When a cleaning robot starts hard with a full tank, its nose can lift. Two small rollers behind the drive wheels then meet the floor and stop it from tipping.

- The roller turns on a 12 mm shoulder screw, with 20 mm between the screw's head and the arm.
- Its axis is 36 mm above the floor and 170 mm behind the drive axle, which is 120 mm high.
- It must not touch the flat floor when the machine stands nose-up at the foot of a 6% ramp.
- It must land before the machine has tipped 4.5 degrees.
- Load: 1,000 N on landing, seldom and briefly, while rolling at up to 4 km/h.
- Wet floors and detergent; no lubrication; no marks on the floor.
- 600 a year.

The two angles settle the diameter. At the foot of the ramp the axis sinks to 26.0 mm above the floor, and at 4.5 degrees to 22.9 mm. A radius of 25 mm lies between them and lands at about 3.8 degrees, but it clears the floor at the ramp by only 1 mm. The drive wheels' tyres are 16 mm of solid rubber and squash by about as much under the machine, so a roller of that size can touch the floor there. The diameter is therefore 47 mm: a radius of 23.5 mm leaves 2.5 mm for the squash and still lands at about 4.3 degrees.

Acetal runs dry on a steel screw, does not rust and does not mark floors. The landing load presses the bore with 1,000 / (12 × 19.4) = 4.3 MPa, which is low for such rare use, so no bush or bearing is needed.

The roller is turned from rod and is 19.4 mm wide, which leaves 0.6 mm of end play on the 20 mm shoulder. The 12.2 mm bore leaves 0.2 mm to turn freely. Chamfers of 2 mm keep the rims from catching on joints in the floor.

CAD program (CadQuery, mm):

```python
"""Tip roller."""

import cadquery as cq

TIP_D = 47
TIP_W = 19.4
TIP_BORE = 12.2

result = (
    cq.Workplane("XY")
    .circle(TIP_D / 2)
    .extrude(TIP_W)
    .edges("%CIRCLE")
    .chamfer(2)
    .faces(">Z")
    .workplane()
    .hole(TIP_BORE)
)
```
